At the front of a bed actuator a rod slides out of its guide tube. Close that end, and keep the rod's bush and seal in place. The only load is their friction.

Measure from the tube's end face, and across from the rod's axis. The rod is 28 mm thick. The bush has a flange 35.2 mm across that stands 5 mm out of the tube. The seal is an O-ring of 27.5 x 2 mm and sits in front of the bush. The tube is round, 40 mm across, with a chamber on one side, 25.6 mm wide and reaching 37.2 mm from the axis. It has ports for two 3.5 mm tapping screws, 16 mm long with heads up to 7.0 mm, 24.5 mm from the axis toward the chamber and 7 mm to each side. The bed's lug comes as close as 21.5 mm to the tube's end. Dust, spills, 20,000 a year.

The cap is moulded in PA6-GF30 and is 10 mm deep, so the lug stays 11.5 mm away. It follows the tube's outline, 0.1 mm larger, and tapers by 2 degrees to a rounded front edge.

One stepped core forms everything round the rod. The first 5 mm seat the bush's flange and trap it against the tube. The next 2.8 mm hold the O-ring at a radius of 15.65 mm: its 2 mm cord has a 1.65 mm gap and is squeezed by 17%. In front of it a lip with a 28.6 mm bore retains the seal and clears the rod by 0.3 mm.

The screws bear on 3.2 mm of plastic at the bottom of 7.6 mm wells, which hide their heads and leave nearly 13 mm of thread in the ports. Over the chamber the cap would be a solid block and sink, so pockets from behind leave a front wall of 2.8 mm.

CAD program (FreeCAD, mm):

```python
"""End cap."""

import math
import FreeCAD as App
import Part
from FreeCAD import Vector

DRAFT = 1.0
TUBE_END_X = 650
CAP_END_X = 660
ROD_D = 28
TUBE_R = 20
CHAMBER_HALF = 12.8
CHAMBER_BACK = 37.2
PORTS = [(24.5, 7), (24.5, -7)]
WELL_D = 7.6
BUSH_FLANGE = 5
BUSH_FLANGE_R = 17.6
ROD_SEAL_R, ROD_SEAL_W, END_WALL, END_ROUND = 15.65, 2.8, 2.2, 4
BOARD_Y = 31.3


def polar(radius, angle):
    return radius * math.cos(math.radians(angle)), radius * math.sin(math.radians(angle))


def half_section(*points):
    """A face to revolve, from corners (r, z)."""
    corners = [Vector(r, 0, z) for r, z in points]
    return Part.Face(Part.makePolygon(corners + corners[:1]))


def line(a, b, z):
    return Part.LineSegment(Vector(*a, z), Vector(*b, z)).toShape()


def arc(a, b, c, z):
    return Part.Arc(Vector(*a, z), Vector(*b, z), Vector(*c, z)).toShape()


def keyhole(grow=0.0, z=0.0):
    """The guide tube's outline, a circle with the switch chamber at its back, grown or shrunk."""
    radius, half, back = TUBE_R + grow, CHAMBER_HALF + grow, CHAMBER_BACK + grow
    corner, blend = 4 + grow, 8 - grow
    # Centre of the blend between circle and chamber, and where it touches the circle
    cy = half + blend
    cx = math.sqrt((radius + blend) ** 2 - cy ** 2)
    angle = math.degrees(math.atan2(cy, cx))
    tx, ty = polar(radius, angle)
    dx, dy = polar(blend, (angle - 180 - 90) / 2)
    mx, my = cx + dx, cy + dy
    k = corner * (1 - math.sqrt(0.5))
    return Part.Wire([
        line((back, corner - half), (back, half - corner), z),
        arc((back, half - corner), (back - k, half - k), (back - corner, half), z),
        line((back - corner, half), (cx, half), z),
        arc((cx, half), (mx, my), (tx, ty), z),
        arc((tx, ty), (-radius, 0), (tx, -ty), z),
        arc((tx, -ty), (mx, -my), (cx, -half), z),
        line((cx, -half), (back - corner, -half), z),
        arc((back - corner, -half), (back - k, k - half), (back, corner - half), z),
    ])


def rounded_rectangle(x, length, width, corner, z=0.0):
    """An outline centred on (x, 0)."""
    x0, x1, h = x - length / 2, x + length / 2, width / 2
    k = corner * (1 - math.sqrt(0.5))
    return Part.Wire([
        line((x1, corner - h), (x1, h - corner), z),
        arc((x1, h - corner), (x1 - k, h - k), (x1 - corner, h), z),
        line((x1 - corner, h), (x0 + corner, h), z),
        arc((x0 + corner, h), (x0 + k, h - k), (x0, h - corner), z),
        line((x0, h - corner), (x0, corner - h), z),
        arc((x0, corner - h), (x0 + k, k - h), (x0 + corner, -h), z),
        line((x0 + corner, -h), (x1 - corner, -h), z),
        arc((x1 - corner, -h), (x1 - k, k - h), (x1, corner - h), z),
    ])


def pocket(x, length, width, corner, height):
    """A rounded block that narrows upwards by the draft."""
    inset = height * math.tan(math.radians(DRAFT))
    return Part.makeLoft([
        rounded_rectangle(x, length, width, corner),
        rounded_rectangle(x, length - 2 * inset, width - 2 * inset, corner - inset, height),
    ], True, True)


depth = CAP_END_X - TUBE_END_X
cap = Part.makeLoft([keyhole(0.1), keyhole(0.1 - depth * math.tan(math.radians(2)), depth)], True, True)
cap = cap.makeFillet(END_ROUND - 0.5, [e for e in cap.Edges if e.CenterOfMass.z > depth - 0.01])

# Seats for the bush and the rod seal
lip, seal = ROD_D / 2 + 0.3, BUSH_FLANGE + ROD_SEAL_W
seats = half_section(
    (0, 0), (BUSH_FLANGE_R + 0.15, 0), (BUSH_FLANGE_R + 0.05, BUSH_FLANGE),
    (ROD_SEAL_R + 0.4, BUSH_FLANGE), (ROD_SEAL_R + 0.03, BUSH_FLANGE + 0.4),
    (ROD_SEAL_R, seal), (lip + 0.1, seal), (lip, depth), (0, depth),
).revolve(Vector(0, 0, 0), Vector(0, 0, 1), 360)
cap = cap.cut(seats)

# Cored out from behind, over the chamber's end, and wells for the two screws
core = depth - END_WALL - 0.6
length = BOARD_Y - TUBE_R + 1
cap = cap.cut(pocket(TUBE_R - 0.4 + length / 2, length, 3.2, 0.8, core))
cap = cap.cut(pocket(BOARD_Y + 1.2, 5.4, 2 * (CHAMBER_HALF - END_WALL) - 3, 0.8, core))
for angle in (30, -30):
    cap = cap.cut(Part.makeCone(1.35, 1.2, core, Vector(*polar(TUBE_R + 0.3, angle), 0)))
for x, y in PORTS:
    cap = cap.cut(Part.makeCone(1.9, 1.95, END_WALL + 1, Vector(x, y, 0)))
    cap = cap.cut(Part.makeCone(WELL_D / 2, WELL_D / 2 + 0.1, depth, Vector(x, y, END_WALL + 1)))

result = cap.removeSplitter()
Part.show(result)
```
